- A pinion sits on a keyed 20 mm reducer shaft. This part keeps pinion and key from creeping off the end.
- Datum: the pinion's outer end face.
- Shaft: a collar on it stops the pinion's inner end. It ends 0.5 mm inside the datum and has an M6 centre thread for a 90° countersunk screw.
- Pinion: bore 20 mm, keyway reaching 12.8 mm from the axis. The tooth gaps begin at a radius of 21.5 mm.
- Room: a moving arm passes 6 mm outside the datum, so nothing may come that far, the screw's head included.
- Load: the screw's clamping force, taken as 6 kN. Straight teeth add no steady thrust, but the drive reverses all day.
- Quantity: 300 a year, two per robot.

The shaft ends short of the pinion, so a plain disc presses on the pinion alone and clamps it against the shaft's collar.

Its diameter is 30 mm. That reaches 2.2 mm past the keyway's bottom, so the key is shut in, and stays well inside the tooth gaps. The ring that bears on the pinion is about 375 mm² without the keyway, so 6 kN gives some 16 MPa.

With 6 mm of room, a raised screw head is out. The disc is 4 mm thick, which takes the whole countersink and leaves 2 mm to the passing arm. Below the cone, 0.6 mm of the 6.6 mm hole remains, so there is no knife edge.

It is turned from C45 bar and parted off, then the back is faced, since that face does the clamping. Blackening is enough beside a greased pinion.

CAD program (CadQuery, mm):

```python
"""Large end washer."""

import cadquery as cq

CLEARANCE = {3: 3.4, 4: 4.5, 5: 5.5, 6: 6.6, 8: 9, 10: 11, 12: 13.5, 16: 17.5}

shaft = (20, 4, 36, 6)  # diameter, collar's end, pinion's length, centre thread
hub = 32
END_WASHER = 4

m, outside = shaft[3], hub / 2 - 1
hole, sink = CLEARANCE[m] / 2, 1.12 * m  # ISO 10642 seat

result = (
    cq.Workplane("XY")
    .circle(outside)
    .extrude(END_WASHER)
    .faces(">Z")
    .edges()
    .chamfer(0.5)
    .faces(">Z")
    .workplane(origin=(0, 0, END_WASHER))
    .cskHole(2 * hole, 2 * sink, 90)
)
```
